Background: a slewing bearing turns back and forth through 230° under a vehicle, in grease. Its 45 balls would rub on each other, at twice the surface speed, if nothing kept them apart.

Requirements:
- One piece between each pair of neighbouring balls.
- Balls are 8 mm across, evenly spread on a 154 mm circle, so their centres are 10.74 mm apart.
- The raceways close round the balls to a channel about 8 mm across.
- Balls and spacers are fed one by one through a 9 mm radial hole, and the last ball needs some slack in the row.
- The only load is the push of one ball on the next.
- 18,000 a year.

At 18,000 a year a small mould pays, and acetal slides well on steel in grease.

The spacer is a short drum, 7 mm across at its ends and 4.4 mm long. That leaves about half a millimetre to the raceway all round and lets it pass the 9 mm filling hole. Each end has a hollow of 4.05 mm radius that holds the ball in line and, while the balls stay close, stops the spacer from tipping. Between the hollows 2.64 mm of material remains, against a gap of 2.74 mm between balls. The 0.1 mm left at each place adds up to 4.5 mm round the row, the slack for the last ball. In use that slack can gather at one spacer. The hollows are only 0.9 mm deep, so this spacer comes free of both balls and can tip until it touches the raceway. It can't turn over, because it measures 8.3 mm from corner to corner and the balls beside it are then at most 2.64 + 4.5 = 7.1 mm apart. When they close up again, they push it straight.

The drum swells to 7.1 mm in the middle. That is 1.5° of draft each way from a parting line at half length, so both mould halves release it and it has no right or wrong way round.

The model, in CadQuery:

```python
"""Ball spacer."""

import math
import cadquery as cq

RACE_D = 154
BALLS = 45
BALL_PITCH = 360 / BALLS
SPACER_D, SPACER_L, SPACER_CUP = 7, 4.4, 4.05
DRAFT = 1.5

reach = RACE_D / 2 * math.sin(math.radians(BALL_PITCH / 2))  # to the middle of the next ball
waist = SPACER_D + SPACER_L * math.tan(math.radians(DRAFT))

balls = cq.Workplane("XY").pushPoints([(0, 0, reach), (0, 0, -reach)]).sphere(SPACER_CUP)
spacer = (
    cq.Workplane("XZ")
    .polyline([
        (0, -SPACER_L / 2),
        (SPACER_D / 2, -SPACER_L / 2),
        (waist / 2, 0),
        (SPACER_D / 2, SPACER_L / 2),
        (0, SPACER_L / 2),
    ])
    .close()
    .revolve(360, (0, 0, 0), (0, 1, 0))
    .cut(balls)
)

result = spacer
```
